Under a stirrer's two spinning magnets we need a return path for their flux, so that little of it reaches the steel plate and motor below. Use the rotor axis and the magnets' lower faces as datum.

The magnets are NdFeB discs, 15 × 3 mm, on centres 27 mm apart, one north up and one south up. They stand directly on this piece. They sit in a plastic holder 47 mm across, whose hub, 5.5 mm in diameter, passes down through the piece and must centre it.

Fixed screw heads lie 2.8 mm below the datum, and a fixed ring of 52 mm inner diameter surrounds the rotor. Speed reaches 3,250 rpm, so it must run balanced. Indoor air, occasional damp. Quantity: 30,000 a year.

A plain steel disc does the job: mild steel carries flux well, and a round part is balanced by its shape. It is blanked from galvanised sheet in a compound die, which cuts hole and rim in one stroke and so keeps them concentric.

The diameter is 47 mm, matching the holder and covering both magnets, which reach 42 mm. The 5.6 mm hole leaves 0.1 mm on the hub.

Thickness is a compromise between flux and room. At 1.2 mm, the section between the magnets is (47 − 5.6) × 1.2 = 50 mm². At 1.5 T that carries 75 µWb, or 0.42 T over each magnet's 177 mm² face. This is near saturation, so the stray field below has to be measured. The disc clears the screw heads by 1.6 mm.

CAD program (build123d, mm):

```python
"""Yoke. z = 0 is its underside; the magnets' lower faces, the datum, are at z = 1.2."""

from build123d import *

CARRIER_D = 47
HUB_D = 5.5
YOKE_T, YOKE_HOLE = 1.2, HUB_D + 0.1
UP = (Align.CENTER, Align.CENTER, Align.MIN)

with BuildPart() as yoke:
    Cylinder(CARRIER_D / 2, YOKE_T, align=UP)
    Hole(YOKE_HOLE / 2)

result = yoke.part
```
